One housing serves all three wrist joints of a robot arm. It holds the drive and ties it to the neighbouring link at a right angle. It must be light and splash-proof, and carries 38 N m steadily, 61 when a brake slips.

Origin: where the joint's axis z crosses the side port's axis x.
- Gear: 80 mm in diameter. Its fixing face, with the motor casing's 3 mm flange under it, rests at z = 13; twelve M3x25 screws on a 74 circle pass through 18 mm of gear and flange. A 3 mm dowel on the same circle, opposite the port and midway between two screws, sets the angle. The casing behind is 63 across.
- Output side: the housing ends at z = 46, 88 in outside diameter. An output flange 79.6 across turns in its mouth, and the flange's O-ring runs in the housing's bore at z = 44.
- Link at the port: joint face at x = 49, outside 88; socket 74 in diameter, 10.5 deep, with eight radial M3 screws 6 mm from the face and a 3 mm dowel 7.5 mm from it, on the side toward −z and midway between two screws.
- Behind, a cap must open wide enough to reach electronics 78 across.

300 a year.

A hollow T with an inner ledge would be mostly chips if milled from solid, and 300 a year won't pay for a die. So it is sand cast in A356 round one core, which comes out through mouth, port and rear, then machined at the seats and painted. T6 is ordered from the foundry.

The barrel is 88 mm outside and 80 inside, a 4 mm wall, so the gear sits directly in the bore. A ledge from z = 4 to 13 carries it. Its M3 threads run through all 9 mm, and the screws take 7 mm of that, over two diameters. At 61 N m each has 137 N to hold.

The port ends in a spigot of 73.9 mm, 10 long, tapped for the radial screws and notched for the dowel. Dry, this joint would let splashes in: the radial screws don't press its faces together, and 0.06 mm is open all round the spigot. So a 1 mm bead of silicone sealant goes round the spigot's root before the link is pushed on, and what squeezes out is wiped off. It is a neutral-cure grade, since the acetic kind gives off acid that attacks copper in the electronics. The rubber band over the radial screws covers their holes. Whoever opens the joint renews the bead.

The rear rim is slanted, from z = −4 opposite the port to −46 at it. It must pass below the port there, whose radius is 43.7, and opens the other side wide for the electronics.

CAD program (build123d, mm):

```python
"""Wrist housing."""

from dataclasses import dataclass
from functools import cache
from build123d import *

UP = (Align.CENTER, Align.CENTER, Align.MIN)
DOWN = (Align.CENTER, Align.CENTER, Align.MAX)
CUT = Mode.SUBTRACT


@dataclass(frozen=True)
class Coupling:
    """A spigot in a socket, held by radial countersunk screws under a rubber band."""

    name: str
    radius: float  # outside
    seat: float  # radius of socket and spigot
    bore: float  # radius inside the spigot
    land: float  # bright ring between the joint face and the band
    band: float  # width of the band
    screw: int
    screw_length: int
    screws: int
    thick: float  # of the band
    stretch: float  # by which the band's radius is under its groove's

    @property
    def groove(self):
        return self.radius - self.thick

    @property
    def pilot(self):
        return self.seat - 0.06

    @property
    def screw_at(self):
        return self.land + self.band / 2

    @property
    def depth(self):
        return self.land + self.band

    @property
    def notch(self):
        """The floor of the spigot's notch, from the joint face."""
        return self.depth - NOTCH[1] - 0.5


PEG = (3, 8)  # the dowel that clocks a coupling, a motor casing or an end shield
NOTCH = (3.1, 4.5)  # for it in a spigot's end: width, depth
SMALL = Coupling("Wrist", 44, 37, 31.5, 1.5, 9, 3, 10, 8, 2.2, 0.5)
WALL = 4  # of the castings
RUNNING_GAP = 0.5  # between a housing and its output flange
BOARD_THICKNESS = 1.6
DRIVE_PLATE = 4  # it carries the cable tube's rear bearing and cools the board
PAD_GAP = 1  # between drive plate and board
STAR_THICKNESS = 3
PIN_LEVEL = 5  # brake pin behind the end shield
RING_WIDTH = 2.5  # encoder rings
RING_NUT = (2, 3, 1)  # wall, height, pitch
REDUCER_SCREWS = (12, 16)  # in its fixed ring and its output ring
PEG_ANGLES = (180, 210)  # in the housing's ledge and in the casing's end


@dataclass(frozen=True)
class Drive:
    """One size of joint. z runs along the axis toward the output, from the side port's axis; x runs out of the port."""

    name: str
    coupling: Coupling
    out: float  # joint face of the output flange
    port: float  # joint face of the side port
    neck: float  # radius there
    top: float  # end of the cap
    seam: tuple  # the housing's slanted rim: z opposite the port, z at the port
    sash: tuple  # width of the cap's gasket at the same two places
    crown: tuple  # height of the cap's bevel, radius and depth of its sunk disc
    pillars: tuple  # radius, count, first angle, lengths under the drive plate and over the board, width across the lower ones
    disc: float  # thickness of the output flange
    gear: tuple  # size, ratio, length, thickness of the fixed ring, radius of the output ring, grams, outside diameter
    circles: tuple  # radii of the reducer's fixed and output screws
    screws: tuple  # lengths of these
    motor: tuple  # diameter, stack, length over the windings, stator bore, rotor bore, N m, grams
    bearing: tuple  # name, bore, outside, width
    casing: tuple  # radius, flange, shaft seal's width, end shield
    seal: float  # outside diameter of both shaft seals
    clip: tuple  # DIN 471: thickness, groove's diameter and width, shaft beyond it, lug's height and width, ring's width, plier hole, gap
    hollow: float  # motor shaft's bore
    steady: tuple  # the cable tube's rear bearing: name, bore, outside, width
    angles: tuple  # cable way, motor leads, brake, encoder reader
    star: float  # radius of the brake's star
    torque: tuple  # rated and peak at the joint; slip of the brake at the motor, just under the reducer's momentary limit
    leads: tuple  # diameters of the bus wires, the board's lead and the motor's
    lead_at: float  # radius of the motor's plug
    inlet: tuple  # mouth of the board's bus socket: x, y, the angle that it faces
    sockets: tuple  # the block in the side port

    radius = property(lambda s: s.coupling.radius)
    bore = property(lambda s: s.radius - WALL)
    seat = property(lambda s: s.gear[6] / 2)
    tight = property(lambda s: round(0.01 + s.journal / 2000, 3))  # radial interference on the ground journal
    squeeze = property(lambda s: (-s.sash[0] / 8, -s.sash[1] / 4))  # of the cap's gasket: 11 % where it is wide, 20 % where it is narrow
    floor = property(lambda s: s.out - s.coupling.depth)
    mouth = property(lambda s: s.floor - RUNNING_GAP)
    gear_front = property(lambda s: s.floor - s.disc)
    gear_back = property(lambda s: s.gear_front - s.gear[2])
    ledge = property(lambda s: s.gear_back - s.casing[1])
    ledge_back = property(lambda s: s.ledge - 2 * s.coupling.screw - 3)
    journal = property(lambda s: s.bearing[1] / 2)
    race = property(lambda s: s.bearing[2] / 2)
    front_bearing = property(lambda s: s.gear_back - s.casing[2] - 1 - s.bearing[3])
    overhang = property(lambda s: (s.motor[2] - s.motor[1]) / 2)
    stack_front = property(lambda s: s.front_bearing - 1 - s.overhang)
    stack_back = property(lambda s: s.stack_front - s.motor[1])
    casing_end = property(lambda s: s.stack_back - s.overhang - 2.5)
    shield = property(lambda s: s.casing_end - s.casing[3])
    rear_bearing = property(lambda s: s.shield + 2)
    shield_circle = property(lambda s: (s.motor[0] / 2 + s.casing[0]) / 2)
    register = property(lambda s: s.gear[4] - 2)
    abutment = property(lambda s: s.journal + 1)
    star_front = property(lambda s: s.shield - PIN_LEVEL + STAR_THICKNESS / 2)
    star_back = property(lambda s: s.star_front - STAR_THICKNESS)
    groove_back = property(lambda s: s.star_back - s.clip[2])
    shaft_end = property(lambda s: s.groove_back - s.clip[3])
    plate_front = property(lambda s: s.shield - s.pillars[3])
    plate_back = property(lambda s: s.plate_front - DRIVE_PLATE)
    tube = property(lambda s: s.steady[1] / 2)  # radius of the cable tube's rear seat
    tube_nose = property(lambda s: s.tube - 0.5)
    tube_bore = property(lambda s: s.tube - 1.5)
    tube_shoulder = property(lambda s: s.plate_front + RING_WIDTH + 0.5)
    tube_end = property(lambda s: s.plate_back - RING_NUT[1] - 0.5)
    board = property(lambda s: s.plate_back - PAD_GAP)
    board_top = property(lambda s: s.board - BOARD_THICKNESS)
    board_rim = property(lambda s: s.pillars[0] + 4)
    pillar_top = property(lambda s: s.board_top - s.pillars[4])
    dish = property(lambda s: s.top + s.crown[2])
    brake_at = property(lambda s: s.star + 10)
    reader_at = property(lambda s: s.star + 6)
    way_at = property(lambda s: (s.casing[0] + s.bore) / 2)


SMALL_SOCKETS = ("Small", 26, 8, 5, 30)
WRIST = Drive("Wrist", SMALL, out=57, port=49, neck=43.7, top=-60, seam=(-4, -46), sash=(11, 2), crown=(4, 31, 1.5), pillars=(35, 3, 0, 13, 10, 5.5), disc=4.5,
              gear=(17, 100, 26, 15, 30, 580, 80), circles=(37, 27), screws=(25, 10), motor=(50, 16, 24, 35, 26, 0.48, 155), bearing=("6704", 20, 27, 4),
              casing=(31.5, 3, 4, 4), seal=26, clip=(1.2, 19, 1.3, 1.5, 4, 4, 2.6, 2, 3.6), hollow=17, steady=("6702", 15, 21, 4), angles=(36, 90, 180, 300),
              star=17.5, torque=(38, 54, 0.6), leads=(3, 3, 3), lead_at=22, inlet=(22, -4, 90), sockets=SMALL_SOCKETS)


def section(*corners):
    """Half a section in the XZ plane through (radius, z) corners; a third number breaks that corner."""
    points = []
    for before, here, after in zip(corners[-1:] + corners[:-1], corners, corners[1:] + corners[:1]):
        corner = Vector(here[:2])
        points += [corner + (Vector(other[:2]) - corner).normalized() * here[2] for other in (before, after)] if len(here) > 2 else [corner]
    with BuildSketch(Plane.XZ) as sketch:
        Polygon(*points, align=None)
    return sketch.sketch


def ring(inner, outer, z0, z1, edge=0):
    with BuildPart() as part:
        revolve(section(*[(r, z, edge) if edge else (r, z) for r, z in ((inner, z0), (outer, z0), (outer, z1), (inner, z1))]), Axis.Z)
    return part.part


def drilled(d, depth):
    Cylinder(d / 2, depth, align=DOWN, mode=CUT)


def circle(radius, count, z=0, start=None):
    start = 180 / count if start is None else start
    return [Rot(0, 0, start + 360 * k / count) * Pos(radius, 0, z) for k in range(count)]


def radial(radius, z, angle):
    """A place on a round face, with its z pointing outward."""
    return Rot(0, 0, angle) * Pos(radius, 0, z) * Rot(0, 90, 0)


def fixed_circle(s, z):
    return circle(s.circles[0], REDUCER_SCREWS[0], z)


def ledge_peg(s, z):
    return Rot(0, 0, PEG_ANGLES[0]) * Pos(s.circles[0], 0, z)


def coupling_screws(c, radius, face=Pos()):
    """The radial screws of a coupling whose joint face is that place, its z pointing the way the spigot goes in."""
    return [face * radial(radius, c.screw_at, (k + 0.5) * 360 / c.screws) for k in range(c.screws)]


def spigot(c, back=2):
    return section((c.bore, -back), (c.pilot, -back), (c.pilot, c.depth - 0.5, 0.6), (c.bore, c.depth - 0.5))


def spigot_cuts(c, face):
    """Its threads, and the notch that lets it into its socket one way only."""
    with Locations(*coupling_screws(c, c.seat + 0.5, face)):
        drilled(c.screw, c.seat - c.bore + 1)
    with Locations(face * Pos((c.seat + c.bore) / 2, 0, c.notch)):
        Box(c.seat - c.bore + 2, NOTCH[0], NOTCH[1] + 1, align=UP, mode=CUT)


def port_face(s):
    return Pos(s.port, 0, 0) * Rot(0, 90, 0)


def slant(s, behind=(0, 0)):
    """The plane of a housing's rim, or one that lies behind it."""
    far, near = s.seam[0] - behind[0], s.seam[1] - behind[1]
    return Plane((0, 0, (far + near) / 2), z_dir=(far - near, 0, 2 * s.radius))


@cache
def housing_skin(s):
    with BuildPart() as skin:
        with Locations((0, 0, s.mouth)):
            Cylinder(s.radius, s.mouth - s.top, align=DOWN, rotation=(0, 0, 180))
        with Locations(Rot(0, 90, 0)):
            Cone(s.radius - 2.5, s.neck, s.port, align=UP)
        fillet(skin.edges().filter_by(GeomType.BSPLINE), s.radius / 20)
        split(bisect_by=slant(s))
    return skin.part


@cache
def housing_room(s, stock=0):
    """What the core leaves open: the barrel with its ledge for the reducer, and the side port."""
    c, ledge, past = s.coupling, s.circles[0] - s.coupling.screw - 1, 1
    with BuildPart() as port:
        revolve(section((0, 0), (s.bore - 3, 0), (s.neck - WALL - 1, s.port - WALL - 1, 3), (c.bore, s.port - WALL - 1), (c.bore, s.port + c.depth + past), (0, s.port + c.depth + past)), Axis.Z)
    with BuildPart() as room:
        add(port.part, rotation=(0, 90, 0))
        with Locations((0, 0, s.mouth + past)):
            Cylinder(s.bore - stock if stock else s.seat, s.mouth + past - s.ledge, align=DOWN, rotation=(0, 0, 180))
        with Locations((0, 0, s.ledge)):
            Cylinder(s.bore, s.ledge - s.seam[1] + past, align=DOWN, rotation=(0, 0, 180))
        revolve(section((ledge, s.ledge_back, 1), (s.seat + 1, s.ledge_back), (s.seat + 1, s.ledge), (ledge, s.ledge)), Axis.Z, mode=CUT)
        if stock:
            add(ring(ledge, s.bore - 0.5, s.ledge, s.ledge + stock), mode=CUT)
    return room.part


@cache
def spigot_solid(c):
    with BuildPart() as part:
        revolve(spigot(c), Axis.Z)
    return part.part


s = WRIST

c = s.coupling
with BuildPart() as part:
    add(housing_skin(s))
    with Locations(port_face(s)):
        add(spigot_solid(c))  # at assembly a 1 mm bead of silicone sealant goes round its root
    add(housing_room(s), mode=CUT)
    with Locations((0, 0, s.mouth)):
        Cone(s.seat - 0.2, s.seat + 0.8, 1, align=DOWN, mode=CUT)  # lead-in for reducer and seal
    with Locations(*fixed_circle(s, s.ledge)):
        drilled(c.screw, s.ledge - s.ledge_back)
    with Locations(ledge_peg(s, s.ledge)):
        drilled(PEG[0], s.ledge - s.ledge_back)
    spigot_cuts(c, port_face(s))

result = part.part
```
